Design the rear housing of a contactor, which holds its magnet and 220 V coil on an earthed steel plate. Datum: the contactor's middle on the plate's face, z outward.
- Plate: M4 screws, 9 mm washers, at x ±48, y ±22, driven from the front.
- Front housing: 86 × 78 mm, meets this one at z 43.5. Tapping screws 3.5 mm thick at x ±47, y ±32 enter 11 mm.
- Core: 24 × 56 mm, underside at z 6, on a pad 2 mm thick when squeezed, which pushes with 50 N. Rivet heads stand 1.5 mm off its long sides at y ±23.5.
- Coil bobbin: flange 85 × 37 mm, z 41.5 to 43.5.
- Coil terminals: strips 8 × 1.2 mm at y ±9, underside z 40.3; M4 screws at x 52.5 reach 6.9 mm below. The strips' tapped collars, 5.2 mm across, reach 1.3 mm below; so do the wire saddles' lips, 8 mm long in x and 4.6 to 5.6 mm from the screw's axis on both sides in y.
- Coil heat, 100,000 closings, 6 kV impulse; no main arc.
- 20,000 a year.

This housing must insulate the coil circuit and keep its shape beside a warm coil. No main arc reaches it, so bakelite is enough. It is compression moulded, with every pocket open along z and 0.5° of draft, so the tool needs no side slides.

The floor is 4 mm, the walls 3.3 to 4 mm. On the floor a nest holds the core with 0.3 mm of play a side, and grooves 5.4 mm wide let its rivet heads drop in. Shallow slots in the rim seat the bobbin's flange and key the terminal strips against turning.

The flange is 108 mm wide, so the plate screws stand outside the 86 mm body, within a screwdriver's reach. The pad's 50 N puts 12.5 N on each of the four housing screws. Their holes are 12 mm deep, 1 mm more than the screws need.

The terminals stand on a block beside the body. It is hollowed from below to walls of about 3.2 mm, since a solid lump would cure slowly.

The part in CadQuery (millimetres):

```python
"""Lower housing."""

from math import radians, tan
import cadquery as cq

DRAFT = 0.5
PLAY = 0.3
CLEAR = {3: 3.4, 3.5: 3.9, 4: 4.5, 5: 5.5, 6: 6.6}  # clearance holes
PILOT = {2.9: 2.4, 3.5: 2.9}  # cored holes for tapping screws
COLLAR_H = {(3, 1.2): 1.1, (4, 1.2): 1.3, (4, 2): 1.7, (5, 2): 2}  # drawn and tapped collars, by thread and sheet
BODY_X, BODY_Y, WALL, FLOOR = 43, 39, 4, 4
FLANGE_X = 54
EAR_R = 5
FEET = [(x, y) for x in (-48, 48) for y in (-22, 22)]
EARS = [(x, y) for x in (-47, 47) for y in (-32, 32)]
SPLIT = 43.5
TONGUE = 16
STACK = 24
CORE_WINDOW = 11
LEG = 9
YOKE = 9
CORE_Y = TONGUE / 2 + CORE_WINDOW + LEG
PAD_T, PAD_SQUEEZE = 3, 1
CORE_Z = FLOOR + PAD_T - PAD_SQUEEZE
CORE_RIVET = (2.5, 4.4, 1.5)
CORE_RIVET_Y = CORE_Y - LEG / 2
BOBBIN_Z = CORE_Z + YOKE
WING_T = 2
CHEEK = 18.5
STRIP_T, STRIP_W = 1.2, 8  # coil terminals
COIL_TERMINAL_Y = 9
COIL_SCREW_X = 52.5
COIL_TERMINAL_Z = SPLIT - WING_T - STRIP_T
CONTACT_T = 2
CONTACT_W = 12
STRIPS = {5: (CONTACT_W, CONTACT_T), 4: (STRIP_W, STRIP_T)}  # width and thickness at M5 and M4 terminals
CLAMPS = {5: (1.2, 0.8, 10, 3.5), 4: (1, 0.6, 8, 2.5)}  # their saddles: thickness, bend radius, length, depth of the lips
TERMINAL_DEPTH = 8.2


def about(middle, half):
    return middle - half, middle + half


def both(half):
    return about(0, half)


def slab(xs, ys, z0, z1):
    return cq.Workplane("XY", origin=(xs[0], ys[0], z0)).box(
        xs[1] - xs[0], ys[1] - ys[0], z1 - z0, centered=False
    )


def block(xs, ys, root, tip, r=1):
    """A moulded block that narrows by the draft from its root to its tip."""
    outline = cq.Sketch().rect(xs[1] - xs[0], ys[1] - ys[0]).vertices().fillet(r)
    body = cq.Workplane("XY").placeSketch(outline).extrude(abs(tip - root), taper=DRAFT)
    if tip < root:
        body = body.mirror("XY")
    return body.translate((sum(xs) / 2, sum(ys) / 2, root))


def pocket(xs, ys, floor, mouth, r=1):
    """The steel that forms a moulded pocket, sized at its floor."""
    g = abs(mouth - floor) * tan(radians(DRAFT))
    return block((xs[0] - g, xs[1] + g), (ys[0] - g, ys[1] + g), mouth, floor, r + g)


def boss(places, d, root, tip):
    """Round moulded bosses, or the steel for bores, that narrow from root to tip."""
    h = abs(tip - root)
    cone = cq.Solid.makeCone(
        d / 2,
        d / 2 - h * tan(radians(DRAFT)),
        h,
        cq.Vector(0, 0, root),
        cq.Vector(0, 0, 1 if tip > root else -1),
    )
    return cq.Workplane("XY").pushPoints(places).eachpoint(lambda loc: cone.moved(loc))


def pins(places, d, z0, z1):
    return cq.Workplane("XY", origin=(0, 0, z0)).pushPoints(places).circle(d / 2).extrude(z1 - z0)


def terminal_bays(places, d, seat, top, turn):
    """Room for terminals whose strips lie on seat: for the saddle and its lips, the collar and the screw's tip. Unturned, the wire comes from +y."""
    (w, strip_t), (t, r, length, lip) = STRIPS[d], CLAMPS[d]
    half, ys = w / 2 + r + t + PLAY, (-length / 2 - PLAY, length)
    bay = pocket(both(half), ys, 0, top - seat, 0.3)
    for s in (-1, 1):
        xs = sorted((s * (w / 2 + 0.2), s * half))
        bay = bay.union(slab(xs, ys, strip_t - lip - 0.5, 0).edges("|Z").fillet(0.3))
    bay = (
        bay.union(pins([(0, 0)], d + strip_t + 0.2, -COLLAR_H[d, strip_t] - 0.2, 0))
        .union(boss([(0, 0)], CLEAR[d], 0, -TERMINAL_DEPTH))
        .rotate((0, 0, 0), (0, 0, 1), turn)
        .translate((0, 0, seat))
    )
    return cq.Workplane("XY").pushPoints(places).eachpoint(lambda loc: bay.val().moved(loc))


housing = (
    block(both(FLANGE_X), both(BODY_Y + 0.5), 0, FLOOR, r=4)
    .union(block(both(BODY_X), both(BODY_Y), FLOOR, SPLIT, r=4))
    .union(boss(EARS, 2 * EAR_R, FLOOR, SPLIT))
    # bay under the coil terminals
    .union(block((BODY_X - 2, COIL_SCREW_X + 6.5), both(COIL_TERMINAL_Y + 8), 0, COIL_TERMINAL_Z, r=2))
    .cut(pocket((BODY_X + 1, COIL_SCREW_X + 3), both(COIL_TERMINAL_Y + 4.5), COIL_TERMINAL_Z - TERMINAL_DEPTH - 2, 0))
    .cut(terminal_bays([(COIL_SCREW_X, y) for y in both(COIL_TERMINAL_Y)], 4, COIL_TERMINAL_Z, SPLIT, -90))
    .cut(pocket(both(BODY_X - WALL), both(BODY_Y - WALL), FLOOR, SPLIT, r=2))
    # nest for the core
    .union(block(both(STACK / 2 + 3), both(CORE_Y + 3), FLOOR, BOBBIN_Z - 1, r=2))
    .cut(pocket(both(STACK / 2 + PLAY), both(CORE_Y + PLAY), FLOOR, BOBBIN_Z - 1, r=0.3))
)
for y in both(CORE_RIVET_Y):
    housing = housing.cut(pocket(both(STACK / 2 + 5), about(y, CORE_RIVET[1] / 2 + 0.5), FLOOR, BOBBIN_Z - 1))
housing = housing.cut(slab(both(BODY_X), both(CHEEK + PLAY), SPLIT - WING_T, SPLIT))
for y in both(COIL_TERMINAL_Y):
    housing = housing.cut(slab((0, BODY_X), about(y, STRIP_W / 2 + PLAY), COIL_TERMINAL_Z, SPLIT))
housing = housing.cut(pins(FEET, CLEAR[4], 0, FLOOR)).cut(boss(EARS, PILOT[3.5], SPLIT, SPLIT - 12))

result = housing
```
